On the right side of a robot's wrist joint, this part holds the pivot bearing in the forearm's cheek. Positions run along the joint's axis, outward from the wrist's middle, in mm.

- Forearm cheek: 48 bore, outer face at 46.5, eight M3 on a 54 circle, and two 3 mm pins opposite each other on it, one round and one diamond.
- Gear ring, 60 across, clamped by the same screws and pins; its inner face is at 48.
- Bearing 25 × 37 × 7, from 33.5 to 40.5, on a pedestal of the wrist.
- Wrist: an annular trough round that pedestal, 50 across, with its floor at 32. A 48 × 58 × 4 lip seal in the wrist, from 36.5 to 40.5, runs on your part.
- A flexing gear cup, 43 across, stands inside from 42 outward.

The bearing sees about 0.4 kN; the gear ring passes on 23 N m. Grease inside, hosed water outside. We need 1,500 yearly.

Cheek, bearing, seal and gear must share one axis. A single turned piece of C45 tube lines up the first three. The gear ring has no pilot on it: the pins centre the ring, so their holes keep a position tolerance of 0.03 mm to the outside cylinder.

Outside it is 47.96 mm, a close fit in the cheek's 48 bore. The same cylinder goes on into the wrist as the seal's track, so it is plunge ground and hard chromed. A 25° cone at its nose lets the seal's lip ride on.

Inside, the bearing's seat is 36.98 mm for a light press, which leaves a 5.5 mm wall. A lip, 1 mm thick with a 34 mm bore, holds the outer ring. The nose ends at 32.5, 0.5 mm from the trough's floor. Farther out the bore opens to 45, 1 mm clear of the flexing cup.

The flange fills the 1.5 mm between cheek and gear ring. It is only clamped there: eight button-head screws at 2 kN hold 8 × 2 × 0.15 × 27 = 65 N m against 23. Anaerobic sealant on both faces of the flange keeps water out and grease in, and locking fluid seals the screws' threads, which run through the cheek. Eight 3.4 mm holes pass the screws, and two reamed ones the pins.

CAD program (build123d, mm):

```python
"""J5 housing."""

import math
from collections import namedtuple
from build123d import *

FRONT = (1, 0, 0)
LEFT = (0, 1, 0)
UP = (0, 0, 1)
PITCH = {3: 0.5, 4: 0.7, 5: 0.8, 6: 1, 8: 1.25, 10: 1.5, 14: 1.5}
CLEAR = {3: 3.4, 4: 4.5, 5: 5.5, 6: 6.6, 10: 11}
FIT = 0.04
TIGHT = 0.02
LEAD_IN, LEAD_ANGLE = 2.5, 25  # the cone over which a seal's lip rides onto its track. Steel tracks are ground and hard chromed, or hardened
SPLINE_D, SPLINE_T, SPLINE_PCD, SPLINE_SCREWS = 60, 5, 54, 8  # the circular spline
CUP_L = 12.5


def polar(r, angle, about=(0, 0)):
    return about[0] + r * math.cos(math.radians(angle)), about[1] + r * math.sin(math.radians(angle))


def ring(pcd, count, about=(0, 0), start=0.5):
    """A bolt circle; its first hole stands that share of a step off the first axis."""
    return [polar(pcd / 2, 360 * (k + start) / count, about) for k in range(count)]


J5_SEAT = 46.5
CUP_BEARING = (25, 37, 7)
J5_SEAL = (48, 58, 4)
WRIST_HALF = 40.5
HOUSING_LIP = (34, 1)
HOUSING_BORE = 45


def wrap(circles, inset=0.0):
    """The arcs (start, middle, end) of an outline; straight tangents join them."""
    circles = [(x, y, r - inset) for x, y, r in circles]
    leave = [math.atan2(b[1] - a[1], b[0] - a[0]) - math.acos((a[2] - b[2]) / math.dist(a[:2], b[:2])) for a, b in zip(circles, circles[1:] + circles[:1])]
    arcs = []
    for (x, y, r), first, last in zip(circles, leave[-1:] + leave, leave):
        turn = (last - first) % math.tau - (math.tau if r < 0 else 0)
        arcs.append([(x + r * math.cos(first + turn * t), y + r * math.sin(first + turn * t)) for t in (0, 0.5, 1)])
    return arcs


def outline(circles, inset=0.0):
    arcs = wrap(circles, inset)
    edges = [e for arc, then in zip(arcs, arcs[1:] + arcs[:1]) for e in (Edge.make_three_point_arc(*arc), Edge.make_line(arc[2], then[0]))]
    return Face(Wire(edges))


def side(y):
    """The plane of a side view at y."""
    return Plane.XZ.offset(-y)


def seat(at, way, across=None):
    """A place at a point with its z along a way."""
    return Plane(at, across or (LEFT if way[0] else FRONT), way).location


def at_z(z, spots):
    return [(x, y, z) for x, y in spots]


Facing = namedtuple("Facing", "way level above", defaults=(None,))  # all beyond that plane comes off, or all from a height up
Pocket = namedtuple("Pocket", "way level circles height")  # an outline, in the two other coordinates, down to that level
Seat = namedtuple("Seat", "way at d depth lead", defaults=(0.5,))  # a round seat with a lead-in
Trough = namedtuple("Trough", "way at d core depth lead", defaults=(0,))  # a seat round a core that stays
Holes = namedtuple("Holes", "way spots d depth")  # drilled, with a flat end or right through
Pins = namedtuple("Pins", "way spots d depth")  # reamed H7


def view(way, level):
    """The plane square to a way in which an outline's two coordinates count."""
    return Plane.YZ.offset(level) if way[0] else side(level) if way[1] else Plane.XY.offset(level)


def cutter(profile):
    """A solid of revolution from (radius, depth) points."""
    return Solid.revolve(Face(Wire.make_polygon([(r, 0, -depth) for r, depth in [(0, profile[0][1]), *profile] + [(0, profile[-1][1])] * bool(profile[-1][0])])), 360, Axis.Z)


def pilot_depth(tap):
    return tap.depth + 2 * PITCH[tap.m]


def removed(cut):
    """The solids that a machined feature takes away."""
    if isinstance(cut, Facing):
        return [Solid.extrude(view(cut.way, cut.level) * Pos(0, 600 + cut.above if cut.above else 0) * Face.make_rect(1200, 1200), Vector(cut.way) * 50)]
    if isinstance(cut, Pocket):
        return [Solid.extrude(view(cut.way, cut.level) * outline(cut.circles), Vector(cut.way) * cut.height)]
    if isinstance(cut, Seat):
        r = cut.d / 2
        return [seat(cut.at, cut.way) * cutter([(r + cut.lead, -0.2), (r + cut.lead, 0), (r, cut.lead), (r, cut.depth)] if cut.lead else [(r, -0.2), (r, cut.depth)])]
    if isinstance(cut, Trough):
        r, core = cut.d / 2, cut.core / 2
        inner, outer = [[(at + s * cut.lead, -0.2), *[(at + s * cut.lead, 0), (at, cut.lead)] * bool(cut.lead), (at, cut.depth)] for at, s in ((core, -1), (r, 1))]
        return [seat(cut.at, cut.way) * Solid.revolve(Face(Wire.make_polygon([(x, 0, -depth) for x, depth in inner + outer[::-1]])), 360, Axis.Z)]
    if isinstance(cut, (Holes, Pins)):
        tool = cutter([(cut.d / 2, -0.2), (cut.d / 2, cut.depth)])
    elif cut.blind:
        r = (cut.m - PITCH[cut.m]) / 2
        tool = cutter([(cut.m / 2, -0.2), (cut.m / 2, cut.depth), (r, cut.depth), (r, pilot_depth(cut)), (0, pilot_depth(cut) + r * math.tan(math.radians(20)))])
    else:
        tool = cutter([(cut.m / 2, -0.2), (cut.m / 2, cut.depth + 0.2)])
    return [seat(p, cut.way) * tool for p in cut.spots]


def machine(cuts):
    """Takes the features off the part that is being built, one after the other."""
    for cut in cuts:
        add(removed(cut), mode=Mode.SUBTRACT)


def contour(steps, inside=False, edge=0.4):
    """The outside or the bore of a turned piece as (radius, z) points, from steps (diameter, from, to), with its edges broken.
    A step may go on with the lengths of the lead-ins at its two ends: 0 leaves an edge sharp, and None breaks it."""
    points, out = [], -1 if inside else 1
    for k, (d, a, b, *leads) in enumerate(steps):
        for z, along, near, lead in zip((a, b), (1, -1), (k - 1, k + 1), leads or (None, None)):
            broken = not 0 <= near < len(steps) or out * (d - steps[near][0]) > 3 * edge
            deep, long = (edge * broken,) * 2 if lead is None else (lead * math.tan(math.radians(LEAD_ANGLE)), lead)
            points += [(d / 2 - out * deep, z), (d / 2, z + along * long)][::along] if long else [(d / 2, z)]
    return points


def section(turned):
    """The half section of a turned piece: its steps outside, then those of its bore."""
    outside, bore = turned
    points = contour(outside) + (contour(bore, True)[::-1] if bore else [(0, outside[-1][2]), (0, outside[0][1])])
    return Face(Wire.make_polygon([(r, 0, z) for r, z in points]))


CUP_BEARING_Y = WRIST_HALF - CUP_BEARING[2]
NOSE_Y = CUP_BEARING_Y - HOUSING_LIP[1]
CUP_END = WRIST_HALF + CUP_L
SPLINE_Y = CUP_END - SPLINE_T
J5_HOUSING = ([(J5_SEAL[0] - FIT, NOSE_Y, J5_SEAT, LEAD_IN, None), (SPLINE_D, J5_SEAT, SPLINE_Y)],
              [(HOUSING_LIP[0], NOSE_Y, CUP_BEARING_Y), (CUP_BEARING[1] - TIGHT, CUP_BEARING_Y, WRIST_HALF + 0.5), (HOUSING_BORE, WRIST_HALF + 0.5, SPLINE_Y)])


def spline_cuts(way, face, thick):
    """The holes for the screws and pins, which run through the circular spline too."""
    return [Holes(way, at_z(face, ring(SPLINE_PCD, SPLINE_SCREWS)), CLEAR[3], thick + 1), Pins(way, at_z(face, ring(SPLINE_PCD, 2, start=0)), 3, thick + 1.5)]


J5_HOUSING_CUTS = spline_cuts(UP, SPLINE_Y, SPLINE_Y - J5_SEAT)
steps = J5_HOUSING
cuts = J5_HOUSING_CUTS

with BuildPart() as piece:
    revolve(section(steps), Axis.Z)
    machine(cuts)

result = piece.part
```
